- Shows a robot's state by coloured light, all round its tool end.
- It sits on a Ø89.2 seat between two flat shoulders 7.9 mm apart, which reach out to Ø94. A foam seal at each shoulder takes 0.7 mm.
- The light comes from inside, through six windows 24 mm wide, with solid posts between them. The ring should look evenly lit and be seen from ahead and behind as well.
- It may stand up to 2 mm proud of the Ø94 arm.
- It takes knocks from workpieces and hands, but carries no load.
- 800 a year, IP54.

Even light from six windows calls for a material that scatters it, and knocks call for a tough one. Diffusing polycarbonate scatters and is tough, and it moulds to shape in one shot.

Scattering alone isn't enough. The windows come every π × 89.2 / 6 = 47 mm round the seat, so with straight sides each post between them would block about 22 mm. Light would have to spread 11 mm sideways through plastic only 3 mm thick, and six dim stretches would show. The windows are still drawn straight, so as drawn the ring won't look evenly lit. The tool body's designer is therefore asked to flare them outward, until the posts are at most 6 mm wide at the ring, or 11 mm at the one that also holds a dowel. That leaves 2 mm of metal beside each screw and 1.5 mm beside the dowel. It must be done before the ring is made.

Light then has to spread 3 mm, no farther than the plastic is thick. At the dowel it is still 5.5 mm, and a dim spot may show there. A ring turned from the same plastic should be lit in place before the mould is cut.

The shoulders and seals leave 7.9 − 1.4 = 6.5 mm, which is the ring's width. Its end faces run from Ø90 to Ø94 and give each seal a 2 mm land.

The outside rises to a rounded crest of Ø96 at mid-width. It stands 1 mm proud, so a line of light also shows from ahead and behind. The mould parts at this crest, and both slopes release freely.

The bore is narrowest at the middle, Ø89.9, and opens by 1° toward each end, so the two core halves draw out. That leaves over 0.3 mm all round the seat. The foam holds the ring, and the plastic can grow with heat without being stressed.

The part in build123d (millimetres):

```python
"""Light ring."""

import math
from dataclasses import dataclass
from functools import cache
from build123d import *

SHOULDER_HEIGHT = 165
UPPER_ARM = 608
FOREARM = 566
TOOL_REACH = 113
UPPER_LEAN = -43  # from upright, toward +x
FOREARM_LEAN = 47
PIN_ANGLE = 240  # of the tool flange's pin hole, from +y about +x
SEAM = 0.5  # running gap between a housing and the next neck
FLAT_PLAY = 0.08  # off the rotor shaft's flats, which only drive: the round seat between them centres each hub
BAND = 1.5
SLANT = 20  # of the cap's seam
SEAL_STEP = 0.5
SEAL_PLAY = 0.1
DOWEL_D, DOWEL_LENGTH = 3, 10
GEAR_FACE = 5  # where the circular spline meets the output flange
SEAL_WIDTH, SEAL_LIP = 4, 1.5
BEARING_WIDTH = 7
SHIM = 1  # behind the rear bearing, which takes the wave generator's thrust
PLATE = 6
PLATE_FLOOR = 1.5
BRACKET, SPACER, BOARD = 5, 5, 1.6  # thicknesses
READ_HEAD, READ_GAP = 3.5, 0.5
GROMMET_LIP = 1.5
TOOL_MOUTH = 22
THIN_WIRE, FINE_WIRE, PAIR = 1.4, 0.9, (-1, 1)
WIRE = 2.4


@dataclass(frozen=True)
class Gauge:
    """One weight of harness: two power leads with the four-core lead between them."""

    wire: float
    bend: float
    plug: str
    upright: str
    grommet: str
    board_bore: float

    pitch = property(lambda g: (g.wire + WIRE) / 2 + 0.3)
    grommet_d = property(lambda g: g.board_bore + 2 * GROMMET_LIP)


TRUNK = Gauge(3.6, 11, "Trunk plug", "Upright trunk plug", "Trunk grommet", 22)  # 5 mm2, from the base to the elbow's board
BRANCH = Gauge(WIRE, 8, "Harness plug", "Upright plug", "Grommet", 18)  # 2 mm2, to the wrist


@dataclass(frozen=True)
class Size:
    """One size of joint. Its pieces stand along z from the housing's output end, with the side port toward +x."""

    name: str
    d: float  # barrel
    centre: float  # of the side port, along the barrel
    port: float  # from the barrel's axis to the port's shoulder
    band: float
    blend: float
    seam: float  # of the cap, above the centre
    cap_rows: tuple  # the cap's profile above the centre: x and z on the far side, x and z on the port side
    cap_circle: float
    cap_angles: tuple
    port_d: float
    screw: float  # in the gear
    neck_screw: float  # in the coupling
    screws: int  # in the coupling
    screw_line: float  # of these, from the neck's end
    pin: tuple  # that clocks the coupling: diameter, length
    screw_lengths: tuple  # coupling, gear, output
    mouth_d: float
    gear: int
    gear_d: float
    gear_circle: float
    spline_d: float
    spline_circle: float
    spline_width: float
    flex_d: float
    flex_flange: float
    roller_width: float
    gear_rings: tuple  # mean diameters of the O-rings at the circular spline and at the flexspline
    flange_floor: float
    tube_d: float
    tube_bearing_d: float
    shaft_bore: float
    nose_d: float
    nose_seal_d: float
    drive_d: float  # under the wave generator and the brake
    flats: float  # across those in the two hubs
    clip: tuple  # groove diameter, thickness
    journal_d: float
    seal_d: float
    bearing_d: float
    rotor_d: float
    stator_d: float
    stack: float
    winding: float
    chamber_d: float
    plate_circle: float
    ear: float
    ear_angles: tuple
    brake_d: float
    brake_height: float
    foot: float  # width of the bracket's feet
    spacer_circle: float
    board_d: float
    window: float  # above the centre
    rating: tuple  # N m rated (the motor through the gear, within its average-torque limit), N m peak, degrees a second
    bore_gauge: Gauge
    port_gauge: Gauge
    motor: str
    motor_plug: str
    motor_mouth: float  # radius of its front
    lead: float  # of the motor, over its insulation: 3.3, 2 and 0.75 mm2
    notch: float  # for the three leads, in the brake plate
    brake: str  # through the gear it holds at least 1.5 times the load, and slips at the gear's peak torque
    grams: tuple  # the gear's five parts; stator, rotor; brake, disc

    r = property(lambda s: s.d / 2)
    neck = property(lambda s: s.band - SEAM)
    neck_d = property(lambda s: s.d - 2 * BAND)
    spigot = property(lambda s: s.band + 3.5)
    land = property(lambda s: s.band - 1.6)  # depth of a neck's bore before its ramp
    tip_d = property(lambda s: s.port_d - 2 * SEAL_STEP - SEAL_PLAY)  # of a spigot, at its O-ring
    pin_depth = property(lambda s: s.pin[1] + 1 - (s.neck_d - s.port_d) / 2)  # in the spigot
    pin_notch = property(lambda s: 1.5 * s.pin[0] + 0.5)  # its depth in the neck's end
    offset = property(lambda s: s.centre + s.band + s.port)  # between the axes of two coupled joints
    spline_end = property(lambda s: GEAR_FACE + s.spline_width)
    roller_end = property(lambda s: s.spline_end + 1 + s.roller_width)
    gear_seat = property(lambda s: s.roller_end + s.flex_flange)
    cam_end = property(lambda s: s.spline_end + 4)
    front_bearing = property(lambda s: s.gear_seat + SEAL_LIP + SEAL_WIDTH + 0.5)
    web_top = property(lambda s: s.front_bearing + BEARING_WIDTH)
    stator_seat = property(lambda s: s.web_top + 1.5 + s.winding)
    plate_seat = property(lambda s: s.stator_seat + s.stack + s.winding + 2.5)
    plate_top = property(lambda s: s.plate_seat + PLATE)
    rear_bearing = property(lambda s: s.plate_top - PLATE_FLOOR - SHIM - BEARING_WIDTH)
    hub_start = property(lambda s: s.plate_top - 2)
    hub_end = property(lambda s: s.plate_top + s.brake_height + 0.5)
    shaft_end = property(lambda s: s.hub_end + 4)
    bracket = property(lambda s: s.plate_top + s.brake_height + 11)
    ring_top = property(lambda s: s.bracket - READ_HEAD - READ_GAP)
    board = property(lambda s: s.bracket + BRACKET + SPACER)
    shaft_flats = property(lambda s: s.flats - FLAT_PLAY)
    rotor_seat_d = property(lambda s: s.journal_d + 3)
    brake_circle = property(lambda s: s.brake_d - 7)
    foot_circle = property(lambda s: (s.brake_d + 2 + s.board_d) / 2)
    head_circle = property(lambda s: s.nose_d + 27)
    riser = property(lambda s: s.chamber_d / 2 - 4.5)  # radius at which the harness passes the brake
    leg_circle = property(lambda s: 0.8 * s.board_d - 20)

    def rim(self, x):
        """Height of the housing's slanted rim at x."""
        return self.centre + self.seam + x * math.tan(math.radians(SLANT))


LARGE = Size(
    name="Large", d=150, centre=87, port=81, band=18, blend=8, seam=56,
    cap_rows=((-74.3, 48, 74.8, 86), (-71, 64, 74.2, 89.5), (-63, 77, 72, 91.8), (-50, 85.5, 66, 92.8), (-32, 91, 56, 93.6), (-10, 93.8, 38, 94.2), (10, 94.3, 22, 94.3)),
    cap_circle=134, cap_angles=(30, 90, 150, 210, 270, 330),
    port_d=135, screw=5, neck_screw=5, screws=18, screw_line=10.5, pin=(4, 12), screw_lengths=(12, 35, 40), mouth_d=143,
    gear=32, gear_d=142, gear_circle=132, spline_d=110, spline_circle=100, spline_width=14, flex_d=80, flex_flange=4, roller_width=22, gear_rings=(88, 123), flange_floor=-14,
    tube_d=25, tube_bearing_d=32, shaft_bore=28, nose_d=32, nose_seal_d=42, drive_d=38, flats=35, clip=(36, 1.75), journal_d=40, seal_d=47, bearing_d=52,
    rotor_d=76, stator_d=120, stack=25, winding=7, chamber_d=141, plate_circle=131, ear=20, ear_angles=(60, 120, 240, 300),
    brake_d=90, brake_height=24, foot=26, spacer_circle=102, board_d=112, window=36, bore_gauge=TRUNK, port_gauge=TRUNK,
    rating=(280, 430, 180), motor="48 V 1150 W, 3.6 N m rated, 7 N m peak", motor_plug="Large motor plug", motor_mouth=51.5, lead=3.8, notch=14,
    brake="48 V 10 W, 4.2 N m", grams=((225, 400, 340, 800, 830), (1000, 380), (540, 110)))
MEDIUM = Size(
    name="Medium", d=116, centre=64, port=66, band=11, blend=7, seam=49,
    cap_rows=((-57.2, 51, 57.8, 74), (-56, 72, 57.3, 79), (-54.5, 82, 56, 83), (-49, 87.5, 51, 86), (-38, 91, 38, 89), (-26, 92.5, 16, 91.8), (-16, 92.6, -4, 92.6)),
    cap_circle=102, cap_angles=(35, 140, 250),
    port_d=103, screw=4, neck_screw=3, screws=18, screw_line=6, pin=(DOWEL_D, DOWEL_LENGTH), screw_lengths=(10, 30, 30), mouth_d=111,
    gear=25, gear_d=110, gear_circle=102, spline_d=85, spline_circle=77, spline_width=10, flex_d=61, flex_flange=3, roller_width=18, gear_rings=(68, 94), flange_floor=-10,
    tube_d=20, tube_bearing_d=27, shaft_bore=22, nose_d=25, nose_seal_d=32, drive_d=28, flats=26, clip=(26.6, 1.5), journal_d=30, seal_d=37, bearing_d=42,
    rotor_d=56, stator_d=90, stack=20, winding=6, chamber_d=109, plate_circle=100, ear=14, ear_angles=(90, 205, 305),
    brake_d=72, brake_height=19, foot=20, spacer_circle=80, board_d=88, window=35, bore_gauge=BRANCH, port_gauge=TRUNK,
    rating=(130, 200, 225), motor="48 V 670 W, 1.7 N m rated, 3 N m peak", motor_plug="Motor plug", motor_mouth=41.5, lead=2.8, notch=12,
    brake="48 V 7 W, 2 N m", grams=((115, 170, 145, 400, 400), (500, 200), (290, 60)))
SMALL = Size(
    name="Small", d=94, centre=58.5, port=57.5, band=10, blend=10, seam=33.5,
    cap_rows=((-46.3, 38, 46.8, 54.5), (-45.5, 58, 46.4, 59.5), (-44.6, 67, 45.4, 64.5), (-40, 71.8, 41, 67.6), (-31, 73.8, 29, 71.2), (-21, 74.5, 12, 73.8), (-13, 74.5, -3, 74.5)),
    cap_circle=80, cap_angles=(45, 140, 250),
    port_d=82, screw=3, neck_screw=3, screws=12, screw_line=5, pin=(DOWEL_D, DOWEL_LENGTH), screw_lengths=(10, 25, 25), mouth_d=88,
    gear=17, gear_d=80, gear_circle=74, spline_d=60, spline_circle=54, spline_width=6.5, flex_d=42, flex_flange=2.5, roller_width=15, gear_rings=(47, 67), flange_floor=-9,
    tube_d=15, tube_bearing_d=21, shaft_bore=17, nose_d=20, nose_seal_d=26, drive_d=22, flats=20.4, clip=(21, 1.2), journal_d=25, seal_d=32, bearing_d=37,
    rotor_d=43, stator_d=70, stack=14, winding=4, chamber_d=87, plate_circle=78, ear=10, ear_angles=(90, 205, 305),
    brake_d=54, brake_height=14, foot=16, spacer_circle=60, board_d=68, window=23, bore_gauge=BRANCH, port_gauge=BRANCH,
    rating=(40, 70, 225), motor="48 V 220 W, 0.55 N m rated, 1.1 N m peak", motor_plug="Motor plug", motor_mouth=31.5, lead=2, notch=12,
    brake="48 V 5 W, 0.7 N m", grams=((58, 55, 42, 195, 180), (220, 80), (135, 30)))
ELBOW_LEG = 73
HEAD = TOOL_REACH - SMALL.centre - SMALL.band
RING_START = 27.5
RING_END = 34
RING_D = 96
RING_BORE = 90
HEAD_PILOT = 2
PORT_HEIGHT = 12
BUTTON_ANGLES = (60, 300)
BUTTON_SEAT = 46
SOCKET_ANGLE = 180
SOCKET_SEAT = 46
SERVICE_LOOP = 7.5  # radius of the turn in each lead, which lets the tool plate lift 50 clear


def section(*corners):
    """Half a section for a revolve about z. A corner is (radius, z); a third value chamfers it or, if negative, rounds it."""
    points = []
    for before, corner, after in zip([corners[-1], *corners], corners, [*corners[1:], corners[0]]):
        here = Vector(*corner[:2])
        if len(corner) > 2 and corner[2] > 0:
            points += [here + (Vector(*other[:2]) - here).normalized() * corner[2] for other in (before, after)]
        else:
            points.append(here)
    face = Face(Wire.make_polygon(points))
    for r, z, radius in (corner for corner in corners if len(corner) > 2 and corner[2] < 0):
        face = face.fillet_2d(-radius, [face.vertices().sort_by_distance((r, z, 0))[0]])
    return Plane.XZ * face


@cache
def make_light_ring():
    width = RING_END - RING_START
    with BuildPart() as ring:
        revolve(section((RING_BORE / 2, 0), (SMALL.r, 0), (RING_D / 2 + 0.2, width / 2, -2.5), (SMALL.r, width), (RING_BORE / 2, width), (RING_BORE / 2 - 0.06, width / 2)), Axis.Z)
    return ring.part


def frame(origin, z, x):
    return Plane(origin, x_dir=x, z_dir=z).location


X, Y, Z = Vector(1, 0, 0), Vector(0, 1, 0), Vector(0, 0, 1)
UPPER_WAY, FOREARM_WAY = Z.rotate(Axis.Y, UPPER_LEAN), Z.rotate(Axis.Y, FOREARM_LEAN)
P1 = Z * SHOULDER_HEIGHT
P2 = P1 + Y * LARGE.offset
P3 = P2 + UPPER_WAY * UPPER_ARM
BEND = P3 - Y * (MEDIUM.centre + MEDIUM.band + ELBOW_LEG)
P4 = BEND + FOREARM_WAY * FOREARM
P5 = P4 + Y * SMALL.offset
P6 = P5 + Z * SMALL.offset
TOOL = frame(P6 + X * (TOOL_REACH - HEAD), X, Y.rotate(Axis.X, PIN_ANGLE))
cables = []


def xyz(vector):
    return [round(v, 4) + 0.0 for v in vector]


def along(place, way=Z):
    return (place * Pos(way)).position - place.position


def run(body, place, *points):
    """Points of a cable as (x, y, z) and direction, in the coordinates of the place."""
    return [(body, (place * Pos(point)).position, along(place, Vector(way).normalized())) for point, way in points]


def cable(d, colour, points):
    cables.append({"d": d, "finish": f"{colour} rubber", "through": [[body, xyz(point), xyz(way)] for body, point, way in points]})


TOOL_PLUGS = RING_END - HEAD_PILOT - SPACER - BOARD
for angle, start, d, leads in (*((angle, BUTTON_SEAT - 16, THIN_WIRE, PAIR) for angle in BUTTON_ANGLES), (SOCKET_ANGLE, SOCKET_SEAT - 14, FINE_WIRE, [k - 2.5 for k in range(6)])):
    r, x, low, high, rise = SERVICE_LOOP, TOOL_MOUTH - 5, PORT_HEIGHT, TOOL_PLUGS - 2.5, 0.5
    for y in leads:
        turn_round = [((x, y, low), -X), ((x - r + y, r, low + rise), Y), ((x, 2 * r - y, low + 2 * rise), X), ((x + r - y, r, low + 3 * rise), -Y), ((x, y, low + 4 * rise), -X)]
        half = (high - low - 4 * rise) / 2
        cable(d, "white", run("tool", TOOL * Rot(0, 0, angle), ((start, y, low), -X), *turn_round, ((x - half, y, high - half), Z), ((x, y, high), X), ((TOOL_MOUTH, y, high), X)))

result = make_light_ring()
```
